A battery lies flat in the tray of a stand-on vehicle, and this wall guides one of its short sides, 167 mm long, and holds up the standing board.

Requirements, with y measured along the wall from the tray's centre and z from the floor's top, in mm:

- The battery is 77 high and lies from y 67 to 234. The wall's face beside it is fixed; electronics begin 25 behind that face.
- A cross wall ends at y 24. On it sits a terminal block, from y 24 to 44 and z 62 to 80, which crosses this wall's line. Its middle, in that line, is recessed and reaches only y 36; a screw head there, at z 71, reaches y 40.
- The floor ends at y 203. Two 5 mm wood screws come up through it at y 70 and 180, 6.5 behind the battery-side face.
- The board's underside is at z 85 and reaches y 200. It may put 1,000 N on this wall.
- Build quantity: one.

A flat wall with screws up into its edge suits HDPE sheet, routed to outline and drilled in a jig. At 13 mm thick, the screws sit in the middle of the edge, in 3.5 mm pilots 26 deep.

The terminal block decides the notch. The top is cut down to z 61 from y 24 to 45, which leaves 1 mm under the block and 1 mm in front of it. The inside corner keeps a 5.5 mm radius from the router, which the block's recess clears. The board still bears on the rail from y 45 to its end at 200: 1,000 N over 155 × 13 mm is 0.5 MPa.

The battery runs 31 mm past the floor, so the rail follows it to y 239. That nose is 28 mm deep at its tip and slopes back to the floor's edge.

The model, in build123d:

```python
"""Notched rail."""

from collections import namedtuple
from math import radians, tan
from build123d import *

FLOOR_L = 406
WALL_H = 85
RIB_T = 16
RAIL_T = 13
RAIL_END = 239
RAIL_NOSE = 28
RIB_FACE = 1.5 * RIB_T
RAIL_SCREW_Y = (70, 180)
NEGATIVE_AT = (98, 71)
NEGATIVE = (40, 20, 18)
Z = (0, 0, 1)
THREAD_PITCH = {3: 0.5, 4: 0.7, 5: 0.8, 6: 1, 8: 1.25, 12: 1.75}
Drilled = namedtuple("Drilled", "at along d depth blind tap sink ream pitch", defaults=(False, 0, 0, False, 0))


def turned(profile, plane=Plane.XZ, mode=Mode.ADD):
    """Revolves (radius, height) corners about the plane's upright axis."""
    with BuildSketch(plane) as section:
        with BuildLine():
            Polyline(*profile, close=True)
        make_face()
    revolve(section.sketch, Axis(plane.origin, plane.y_dir), mode=mode)


def drill(holes):
    for h in holes:
        r = (h.d - (h.pitch or THREAD_PITCH[h.d]) if h.tap else h.d) / 2
        mouth = [(h.sink / 2, 0), (r, h.sink / 2 - r)] if h.sink else [(h.d / 2, 0), (h.d / 2, h.tap), (r, h.tap)] if 0 < h.tap < h.depth else [(h.d / 2, 0)]
        end = h.d / 2 if h.tap >= h.depth else r
        frame = Plane(h.at, z_dir=h.along)
        section = Plane(h.at, x_dir=frame.x_dir, z_dir=-frame.y_dir)
        turned([(0, 0), *mouth, (end, h.depth), (0, h.depth + h.blind * r / tan(radians(59)))], section, Mode.SUBTRACT)


def under(points, d, depth):
    """Pilot holes up into a wall's lower edge."""
    return [Drilled((*p, 0), Z, d, depth, True) for p in points]


RAIL_HOLES = under([(0, y) for y in RAIL_SCREW_Y], 3.5, 26)
RAIL_STEP = (RIB_FACE + NEGATIVE[1] + 1, NEGATIVE_AT[1] - NEGATIVE[2] / 2 - 1)
STEP_R = 5.5


def stepped(corners, notch):
    """An outline whose inside corner at notch keeps the router's radius."""
    with BuildSketch() as outline:
        with BuildLine():
            Polyline(*corners, close=True)
        make_face()
        if notch:
            fillet(outline.vertices().sort_by_distance((*notch, 0))[0], STEP_R)
    return outline.sketch


def wall_outline(corners, ways, notch=None):
    with BuildSketch() as outline:
        add(stepped(corners, notch))
        for u, z, length, width in ways:
            with Locations((u, z)):
                if length > width:
                    SlotOverall(length, width, mode=Mode.SUBTRACT)
                else:
                    Circle(width / 2, mode=Mode.SUBTRACT)
    return outline.sketch


def rail_outline(ways=(), step=None):
    """The nose is cut back to the floor's edge."""
    root = [(step[0], WALL_H), step, (RIB_FACE, step[1])] if step else [(RIB_FACE, WALL_H)]
    return wall_outline([(RIB_FACE, 0), (FLOOR_L / 2, 0), (RAIL_END, WALL_H - RAIL_NOSE), (RAIL_END, WALL_H), *root], ways, step)


outline = rail_outline(step=RAIL_STEP)
plane = Plane.YZ
thickness = RAIL_T
holes = RAIL_HOLES

with BuildPart() as part:
    with BuildSketch(plane):
        add(outline)
    extrude(amount=thickness / 2, both=True)
    drill(holes)

result = part.part
```
